Between the side of a moving carriage and the frame's shoulder there is a gap that lets chips in. This part closes it on one side. Heights are from the frame's shoulder, widths from the carriage's middle.

- The carriage is 260 mm long, and its side wall stands at 37.4 mm. Above 20.3 mm it widens to 39 mm, with a lip whose underside slopes up inward at about 32 degrees.
- The wall has a groove 1.3 mm deep, from 5.5 to 7.3 mm.
- At its foot is a rib 2 mm wide, from 2.2 to 3.6 mm high, free on its inner side.
- Nothing may stand out past 39 mm or touch the frame, whose crown begins at 28.5 mm. The carriage moves at 2.5 m/s.
- Caps close both ends of the carriage after this part is on.
- Coolant and chips. 3,000 a year.

Since the carriage's side is the same along its whole length, a sawn piece of profile can slide on from the end, and the caps then shut it in. No screws are needed. Acetal takes coolant, and would slide rather than score if it ever touched the frame.

The section is 1 mm thick, but 1.3 mm under the rib and 1.6 mm at the hook, and its outer face stands at 38.4 mm. A tongue, 1 mm deep, rests in the wall's groove and carries the weight, which fixes the lower edge at 0.6 mm above the shoulder. Below, a hook goes round the rib, and above, a bevelled edge stands behind the carriage's lip. Between them the strip can't spring outward.

There is 0.3 mm of play at the hook and the lip, so that the whole length still slides on by hand. But the strip lies against the wall, so all of this play is outward: 0.3 mm at the foot and, because the lip slopes, about 0.5 mm at the top. A strip flush with the carriage could stand out to 39.5 mm and miss the 39 mm limit by 0.5 mm. So the outer face is set in by 0.6 mm, with the bevel still parallel to the lip: the foot reaches 38.7 mm at most and the top 38.9 mm, which leaves 0.1 mm for the profile's tolerance.

The strip is sawn to 258.5 mm. At 260 mm it would have no room between the caps, and when it is 20 degrees warmer, acetal grows about 0.45 mm more than the aluminium carriage; soaked with coolant, it swells by up to about 0.3%, or 0.8 mm. It would bow or push at the caps. The 1.5 mm of room takes both, 1.25 mm in all; while the strip is cool and dry, the whole 1.5 mm stays open at its ends.

The model, in build123d:

```python
"""Side strip. x and y count from the carriage's middle, z from the frame's underside: the frame's shoulder is at z = 78."""

import math
from build123d import *

CARRIAGE_L = 260
CARRIAGE_W = 78
WING_Z = 81.6
SIDE_T, SIDE_Z, SIDE_HOOK, SIDE_PLAY = 1.6, (78.6, 98), 1, 0.3  # side strips
SIDE_INSET, SIDE_ROOM = 0.6, 1.5  # keeps the face inside the carriage's width when the play is taken up; room to grow between the caps
RIB_W, RIB_Z = 2, 80.2  # rib that the side strip hooks round
TONGUE_W, TONGUE_Z = 1, (83.5, 85)  # carries the side strip clear of the frame
BODY_Y = CARRIAGE_W / 2 - SIDE_T


def outline(corners):
    """A face through corners (u, v) or (u, v, radius)."""
    with BuildSketch() as face:
        with BuildLine():
            Polyline(*[c[:2] for c in corners], close=True)
        make_face()
        for radius in sorted({c[2] for c in corners if len(c) > 2}):
            spots = [c[:2] for c in corners if c[2:] == (radius,)]
            fillet([v for v in face.vertices() if any(math.dist((v.X, v.Y), s) < 1e-6 for s in spots)], radius)
    return face.sketch


def tongue(play=0):
    tip = BODY_Y - TONGUE_W - play
    return [(BODY_Y, TONGUE_Z[0]), (tip, TONGUE_Z[0], 0.4), (tip, TONGUE_Z[1] + play, 0.4), (BODY_Y, TONGUE_Z[1] + play)]


def side_strip_section():
    """Hangs on its tongue, hooks round the carriage's rib below and stands behind its lip above."""
    edge, floor = CARRIAGE_W / 2 - SIDE_INSET, RIB_Z - SIDE_PLAY
    bevel = SIDE_Z[1] + SIDE_INSET * SIDE_HOOK / SIDE_T  # parallel to the carriage's lip
    hook, hook_top = BODY_Y - RIB_W - SIDE_PLAY, WING_Z - SIDE_PLAY
    return [(hook - SIDE_T, SIDE_Z[0], 0.8), (edge, SIDE_Z[0], 0.4), (edge, bevel), (BODY_Y, SIDE_Z[1] + SIDE_HOOK, 0.4), *reversed(tongue()), (BODY_Y, floor, 0.4),
            (hook, floor, 0.4), (hook, hook_top, 0.4), (hook - SIDE_T, hook_top, 0.4)]


with BuildPart() as strip:
    with BuildSketch(Plane.YZ):
        add(outline(side_strip_section()))
    extrude(amount=(CARRIAGE_L - SIDE_ROOM) / 2, both=True)

result = strip.part
```
